The last gear of a robot vacuum's wheel drive sits on the wheel's axle. It meshes with a pinion of 13 teeth, module 0.6, 20 degrees and profile shift +0.35, at a centre distance of 18.9 mm. The axle is 3.96 mm thick and knurled under the gear. Take the flat face of the neighbouring large gear as datum: that gear's rim passes 3.5 mm from the axle's centre, and the end of the axle's bush lies 4.7 mm above it. The wheel turns at 80 rpm with 0.2 N m, and 0.4 N m at the peak, in a greased but unsealed case. Two per robot make 120,000 a year.

Slow running with little grease and some dust suits acetal, moulded with its teeth finished. The centre distance leaves 2 x 18.9 / 0.6 - 13 = 50 teeth, and a shift of -0.35 balances the pinion's.

At the peak the teeth carry 0.4 N m / 15 mm = 27 N. Over a 3.8 mm face that is about 31 MPa at the root, half of what acetal bears. The face and a 0.4 mm hub ring fill 4.2 of the 4.7 mm, and the ring, small enough to pass the neighbouring gear's rim, lengthens the grip on the axle.

A solid disc would shrink unevenly and pull the teeth out of round, so a recess 0.9 mm deep on each side leaves a 2 mm web. The gate's mark hides in it. The 3.94 mm bore is pressed onto the knurl, which carries the torque.

CAD program (CadQuery, mm):

```python
"""Axle gear. z = 0 is the underside of its teeth, 0.7 above the flat face of the neighbouring large gear; z points to the bush."""

import math
import cadquery as cq

AXLE_D = 4.0
WHEEL_M = 0.6
WHEEL_GEAR = 50
SHIFT = 0.35
WHEEL_FACE = 3.5


def polar(r, angle):
    return r * math.cos(math.radians(angle)), r * math.sin(math.radians(angle))


def teeth(module, count, shift, phase=0.0):
    """Involute spur teeth of 20 degrees with a backlash of 0.2 modules a pair; phase in pitches."""
    pressure, pitch_r = math.radians(20), module * count / 2
    base, root, tip = pitch_r * math.cos(pressure), pitch_r + module * (shift - 1.25), pitch_r + module * (shift + 0.95)
    involute = lambda angle: math.tan(angle) - angle
    thickness = module * (math.pi / 2 + 2 * shift * math.tan(pressure) - 0.1)
    half = lambda r: math.degrees(thickness / (2 * pitch_r) + involute(pressure) - involute(math.acos(min(base / r, 1))))
    radii, pitch = (root, (root + 1.4 * tip) / 2.4, tip), 360 / count
    outline = cq.Workplane("XY")
    for k in range(count):
        middle = (k + phase) * pitch
        up = [polar(r, middle - half(r)) for r in radii]
        down = [polar(r, middle + half(r)) for r in radii[::-1]]
        outline = outline.lineTo(*up[0]) if k else outline.moveTo(*up[0])
        outline = outline.threePointArc(up[1], up[2]).lineTo(*down[0]).threePointArc(down[1], down[2])
    return outline.close()


def lighten(body, inner_d, outer_d, z0, z1, depth):
    lower = cq.Workplane("XY", origin=(0, 0, z0)).circle(outer_d / 2).circle(inner_d / 2).extrude(depth)
    upper = cq.Workplane("XY", origin=(0, 0, z1)).circle(outer_d / 2).circle(inner_d / 2).extrude(-depth)
    return body.cut(lower).cut(upper)


gear = teeth(WHEEL_M, WHEEL_GEAR, -SHIFT, 0.5).extrude(WHEEL_FACE + 0.3)
gear = lighten(gear, 9, 24.5, 0, WHEEL_FACE + 0.3, 0.9)
gear = gear.union(cq.Workplane("XY").circle(6.2 / 2).extrude(-0.4))
gear = gear.cut(cq.Workplane("XY", origin=(0, 0, -1)).circle((AXLE_D - 0.06) / 2).extrude(5))

result = gear
```
